The rotating ring of a robot joint's output bearing also carries the gear's output and, through it, the next arm link. Take the front face as zero, rearward plus, angles from the rear.

A gear ring is bolted to the front face, its spigot 45.5 across and 3 long, with an O-ring of 0.6 cord round the spigot's root. Twenty M3 screws on a 51 circle, every 18° from 79°, pull up to 2 kN each; two 2.5 dowels sit at 124° and 304°. Peak torque: 53 N m.

Rollers of 3.5, crossed at 45°, run on a 52.5 circle at +14, the worst with 130 N. They need a hard track. A lip seal for a 52 shaft lies from +7.8 to +10.8. The fixed ring outside has a 58 bore from +5.5 to +9.

At assembly the gear's toothed cup, 43.2 at its pitch circle, enters the bore from the rear. We build 1,500 joints a year.

One piece has to offer hard tracks and soft threads. So I turn it from 100Cr6 tube, tap it soft, and induction harden only where rollers and seal run. Tracks, seal land, spigot bore and front face are then ground in one holding, which makes the gear run true to the bearing.

The neck is 56 mm across. That leaves 1 mm of steel outside the M3 threads and 1 mm of air to the fixed ring. The threads are 5 mm deep. Behind the neck the ring steps down to the 52 mm seal land, then to 51.5 mm beside the V. A relief 0.8 mm wide at the V's root lets the grinding wheel run out.

The front bore is 45.5 mm for the spigot, with a shallow step for the O-ring. Behind +10.5 it narrows to 44.6 mm, which still lets the cup in. Under the relief this leaves 1.4 mm of wall, where the wider bore would leave 0.95.

The model, in CadQuery:

```python
"""Inner ring. z runs rearward, and the front face, the brief's zero, lies at z = 8.5."""

from math import cos, radians, sin, sqrt
import cadquery as cq

NECK_D = 56
NECK_Z = 8.5
BRIM_Z = 27.5
RIM = 0.5  # length of the cone where the bore narrows
LEAD = 0.3  # lead-in of seats and pilots, and the chamfer at a seam
BREAK = 0.2  # chamfer of small edges
ROOT = 0.6  # fills the inside corners of hardened pieces
GRIP = 0.01  # interference of the dowels in their reamed holes
TAP_DRILL = {2: 1.6, 2.5: 2.05, 3: 2.5}
RUN_OUT = 1.2  # drilled depth under a blind thread
DOWEL_D = 2.5
DOWEL_DEEP = 4
SPLINE_PILOT_D = 45.5
SPLINE_GLAND_D = 47.1
SPLINE_GLAND_DEEP = 0.45
ROLLER_D = 3.5
ROLLER_PCD = 52.5
ROLLER_PRELOAD = 0.005  # the rollers are this much thicker than the ground tracks are apart; they are picked in grades of 0.002
RACE_WIDE = 5
RECESS_D = 58
ROLLER_Z = BRIM_Z - RACE_WIDE
VEE = (ROLLER_D - ROLLER_PRELOAD) / sqrt(2)  # from the roller's centre to the root of each V
INNER_LAND_D, INNER_BORE = 51.5, 44.6
NECK_END_Z, SEAL_LAND_END_Z, INNER_SEAT_Z, INNER_END_Z = 16, 19.4, 19, 25.6
OUTPUT_SEAL = (52, RECESS_D, 3)
OUTPUT_PCD, OUTPUT_PLACES, OUTPUT_THREAD = 51, 20, 5
NOTCH_ANGLE = 79
OUTPUT_ANGLES = [NOTCH_ANGLE + k * 360 / OUTPUT_PLACES for k in range(OUTPUT_PLACES)]
OUTPUT_DOWEL_ANGLES = [NOTCH_ANGLE + 45, NOTCH_ANGLE + 225]
INNER_LIP = VEE - (ROLLER_PCD - INNER_LAND_D) / 2
VEE_RELIEF_WIDE, VEE_RELIEF_D = 0.8, 47.4  # run-out for the grinding wheel at the root of the V
INNER_TRACKS = [[(INNER_LAND_D, ROLLER_Z - INNER_LIP), (ROLLER_PCD - 2 * VEE + VEE_RELIEF_WIDE, ROLLER_Z - VEE_RELIEF_WIDE / 2)],
                [(ROLLER_PCD - 2 * VEE + VEE_RELIEF_WIDE, ROLLER_Z + VEE_RELIEF_WIDE / 2), (INNER_LAND_D, ROLLER_Z + INNER_LIP)]]
INNER_OUTSIDE = [(NECK_D, NECK_Z, LEAD), (NECK_D, NECK_END_Z, BREAK), (OUTPUT_SEAL[0], NECK_END_Z, ROOT), (OUTPUT_SEAL[0], SEAL_LAND_END_Z),
                 (INNER_LAND_D, SEAL_LAND_END_Z + 0.7), *INNER_TRACKS[0], (VEE_RELIEF_D, ROLLER_Z - VEE_RELIEF_WIDE / 2),
                 (VEE_RELIEF_D, ROLLER_Z + VEE_RELIEF_WIDE / 2), *INNER_TRACKS[1], (INNER_LAND_D, INNER_END_Z, LEAD)]
INNER_INSIDE = [(SPLINE_GLAND_D, NECK_Z), (SPLINE_GLAND_D, NECK_Z + SPLINE_GLAND_DEEP), (SPLINE_PILOT_D, NECK_Z + SPLINE_GLAND_DEEP, BREAK),
                (SPLINE_PILOT_D, INNER_SEAT_Z), (INNER_BORE, INNER_SEAT_Z + RIM), (INNER_BORE, INNER_END_Z, LEAD)]


def polar(pcd, angle):
    return pcd / 2 * cos(radians(angle)), pcd / 2 * sin(radians(angle))


def chamfered(outline):
    """A closed outline as (radius, z) corners, with its chamfers cut."""
    corners = [cq.Vector(p[0] / 2, p[1]) for p in outline]
    points = []
    for k, corner in enumerate(corners):
        if len(outline[k]) > 2:
            points += [corner + (other - corner).normalized() * outline[k][2] for other in (corners[k - 1], corners[(k + 1) % len(corners)])]
        else:
            points.append(corner)
    return [(p.x, p.y) for p in points]


def drills(diameter, deep, angles):
    """Cylinders on the output's bolt circle that run rearward from the front face."""
    return (
        cq.Workplane("XY", origin=(0, 0, NECK_Z))
        .pushPoints([polar(OUTPUT_PCD, a) for a in angles])
        .circle(diameter / 2)
        .extrude(deep)
    )


ring = (
    cq.Workplane("XZ")
    .polyline(chamfered(INNER_OUTSIDE + INNER_INSIDE[::-1]))
    .close()
    .revolve(360, (0, 0, 0), (0, 1, 0))
)

result = (
    ring
    .cut(drills(3, OUTPUT_THREAD, OUTPUT_ANGLES))
    .cut(drills(TAP_DRILL[3], OUTPUT_THREAD + RUN_OUT, OUTPUT_ANGLES))
    .cut(drills(DOWEL_D - GRIP, DOWEL_DEEP + RUN_OUT, OUTPUT_DOWEL_ANGLES))
)
```
